A cross brace keeps the landing legs of a spraying drone from spreading. Where it meets a leg, two half shells clamp the tubes together. This note is for one half; 8,000 are needed a year.

The datum is the point where the two tube axes cross. The brace is a 16 mm tube with a 1.5 mm wall, along +x, that begins at x = 24 mm. The leg is a 20 mm tube that passes through the datum in the x–y plane, at 78.5° to +x on its upper side (+y). Your half lies on the −z side. The facing half stops 0.75 mm short of the x–y plane and is drawn up by M3 screws through the brace's axis at x = 17 and x = 34. The brace has a 3.4 mm cross hole at x = 34, while the leg may not be drilled.

In a firm landing the brace pulls with about 125 N. Mud and spray get everywhere.

The leg stays undrilled, so the shell has to hold it by grip, while the brace can be pinned. I mould the half in glass-filled nylon, with a 3 mm wall round both tubes.

Along the leg it is a half ring 28 mm long. Along the brace it is a half tube that ends 44 mm from the leg's axis, so it covers 20 mm of the brace. Its face stops 0.75 mm short of the middle plane. The 1.5 mm gap between the halves lets the screws squeeze the tubes before the shells meet.

The screw at 17 mm passes between leg and brace and pulls the ring tight. The one at 34 mm goes through the brace: 125 N on an M3 screw and two tube walls of 1.5 mm is 125/(3 × 3) = 14 MPa. Each screw has an 8 mm boss, whose flat end is 12.5 mm from the middle plane. Everything faces one way, so a plain two-part mould opens along z.

CAD program (CadQuery, mm):

```python
"""Tee shell B."""

import math
import cadquery as cq

ARM_Z = 472  # arm axes above the ground
PLATE_T = 3
BEAM_H = 60
FLOOR_Z = ARM_Z - BEAM_H / 2 - PLATE_T
LEG_TOP, SKID = (154, 151), (250, 364)  # x and y of a leg at the frame and where it would meet the ground tube's axis
LEG_D = 20
FOAM_D = 38
SKID_Z = FOAM_D / 2
BRACE_D = 16
TEE_RING = 28
TEE_L = 44
TEE_SCREWS = (17, 34)
TEE_BOSS = 12.5
SLIT = 1.5

LEG_RUN = cq.Vector(SKID[0] - LEG_TOP[0], SKID[1] - LEG_TOP[1], SKID_Z - FLOOR_Z)
LEG_WAY = LEG_RUN.normalized()  # of the rear left leg, downward
TEE_LEG = cq.Vector(LEG_WAY.x, math.sqrt(1 - LEG_WAY.x**2), 0)  # up the leg, in the tee
ACROSS = cq.Vector(TEE_LEG.y, -TEE_LEG.x, 0)  # square to the leg, in the tee


def make_tee_shell_a():
    """One half of the tee that clamps a brace to a leg."""
    screws = [(x, 0) for x in TEE_SCREWS]
    ring = (
        cq.Workplane(cq.Plane((0, 0, 0), ACROSS, (0, 0, 1)))
        .polyline([
            (0, -TEE_RING / 2 - 0.3),
            (LEG_D / 2 + 3, -TEE_RING / 2),
            (LEG_D / 2 + 3, TEE_RING / 2),
            (0, TEE_RING / 2 + 0.3),
        ])
        .close()
        .revolve(360, (0, 0, 0), (0, 1, 0))
    )
    sleeve = cq.Workplane("YZ").circle(BRACE_D / 2 + 3).extrude(TEE_L)
    bosses = cq.Workplane("XY", origin=(0, 0, 6)).pushPoints(screws).circle(4).extrude(TEE_BOSS - 6, taper=1)
    upper = cq.Workplane("XY", origin=(0, 0, SLIT / 2)).box(4 * TEE_L, 4 * TEE_L, TEE_L, centered=(True, True, False))

    leg = (
        cq.Workplane(cq.Plane((0, 0, 0), ACROSS, TEE_LEG))
        .workplane(offset=-TEE_RING)
        .circle(LEG_D / 2)
        .extrude(2 * TEE_RING)
    )
    brace = cq.Workplane("YZ").circle(BRACE_D / 2).extrude(2 * TEE_L)
    holes = cq.Workplane("XY").pushPoints(screws).circle(3.4 / 2).extrude(16)

    return ring.union(sleeve).union(bosses).intersect(upper).cut(leg).cut(brace).cut(holes)


result = make_tee_shell_a().mirror("XY")
```
